A mains power strip's steel case is open at the top and needs a closure that also joins its front and rear walls and is safely earthed. Take as datum the centre of the plane on which it rests, x along the case, y to the rear. It rests on two ledges that run along the case from y = ±98 out to y = ±112; their outer 2.7 mm are rounded down. The ledges have M3 threads at x = -150, 0 and 150, y = ±103. Side plates stand at x = ±217.5, with 4 mm holes at y = -85, 0 and 85, 7.5 mm below the datum, through which M3 screws must find a hold. Nothing may rise more than 2.3 mm above the datum, screw heads included, because the next rack unit follows. 20,000 are needed a year, for dry rooms.

Height decides the screws: only countersunk heads stay within 2.3 mm. I choose 1.52 mm DC01 steel, stamped in a progressive die and powder coated. The six countersinks are 6.2 mm wide and 1.1 mm deep, and are left bare so that each head earths the cover. Their 4 mm holes give an M3 screw 0.5 mm of play all round for the scatter of the bends; a head that ends up off centre stands at most 0.4 mm proud, still within the limit.

The plate is 218.6 mm deep, so it ends where the ledges begin to round. At each side a flange turns down 14 mm from the outer face and takes three screws in tapped collars, 2.8 mm long. The flanges are 194 mm long and drop between the ledges, 196 mm apart, with 1 mm to spare at each end. Relief slots, 2 mm wide, part the flanges' bends from the flat ends that lie on the ledges.

The part in OpenSCAD (millimetres):

```openscad
// Cover, drawn upside down: the origin is the centre of its outer face, z points into the case, and the plane on which it rests is z = T.

$fn = 96;
eps = 0.01;

WIDTH = 435;
RELIEF = 3;
T = 1.52;  // 16 gauge steel
BEND_R = 1.2;
DEPTH = 224;
LIP = 14;  // the cover lies on the lips, the side plates on the flanges
FLANGE_H = 14;
COVER_SLOT = 2;  // the cover's bend reliefs, and its play between the lips
COVER_PLAY = 1;
SCREW_Y = [-85, 0, 85];  // case screws
SCREW_Z = 9;
LIP_SCREWS = [for (x = [-150, 0, 150], s = [-1, 1]) [x, s * (DEPTH / 2 - SCREW_Z)]];  // tie the walls to the cover and earth it
SINK_D = 6.2;
M3 = 3;
M3_CLEAR = 4;  // the clearance takes up the coat and the scatter of three bends
COLLAR_H = 1.3;
COVER_L = DEPTH - 2 * (BEND_R + T);
COVER_FLANGE_L = DEPTH - 2 * (LIP + COVER_PLAY);

// A block on the XY plane, its two bottom edges along y rounded.
module rounded_block(width, length, radius) {
    rotate([90, 0, 0])
        linear_extrude(length, center = true)
            hull() {
                for (s = [-1, 1])
                    translate([s * (width / 2 - radius), radius])
                        circle(radius);
                translate([-width / 2, FLANGE_H / 2])
                    square([width, FLANGE_H / 2]);
            }
}

// A plate with a flange at each side, whose tapped collars take the case screws.
module flanged_plate(length) {
    difference() {
        union() {
            difference() {
                rounded_block(WIDTH, length, BEND_R + T);
                translate([0, 0, T])
                    rounded_block(WIDTH - 2 * T, length + 2, BEND_R);
            }
            // collars, rooted in the middle of the flange's wall
            for (side = [0, 1], y = SCREW_Y)
                mirror([side, 0, 0])
                    translate([WIDTH / 2 - T - COLLAR_H, y, SCREW_Z])
                        rotate([0, 90, 0])
                            cylinder(d = M3 + T, h = COLLAR_H + T / 2);
        }
        // bores
        for (y = SCREW_Y)
            translate([0, y, SCREW_Z])
                rotate([0, 90, 0])
                    cylinder(d = M3, h = WIDTH + 2, center = true);
    }
}

module reliefs() {
    for (x = [-WIDTH / 2, WIDTH / 2])
        translate([x, 0])
            square([2 * RELIEF, COVER_FLANGE_L + 2 * COVER_SLOT], center = true);
}

// A clearance hole, countersunk at 90 degrees from the outer face.
module lip_screw_hole() {
    translate([0, 0, -eps]) {
        cylinder(d = M3_CLEAR, h = T + 2 * eps);
        cylinder(r1 = SINK_D / 2 + eps, r2 = M3_CLEAR / 2, h = (SINK_D - M3_CLEAR) / 2 + eps);
    }
}

module cover() {
    difference() {
        union() {
            linear_extrude(T)
                difference() {
                    square([WIDTH, COVER_L], center = true);
                    reliefs();
                }
            flanged_plate(COVER_FLANGE_L);
        }
        for (p = LIP_SCREWS)
            translate(p)
                lip_screw_hole();
    }
}

cover();
```
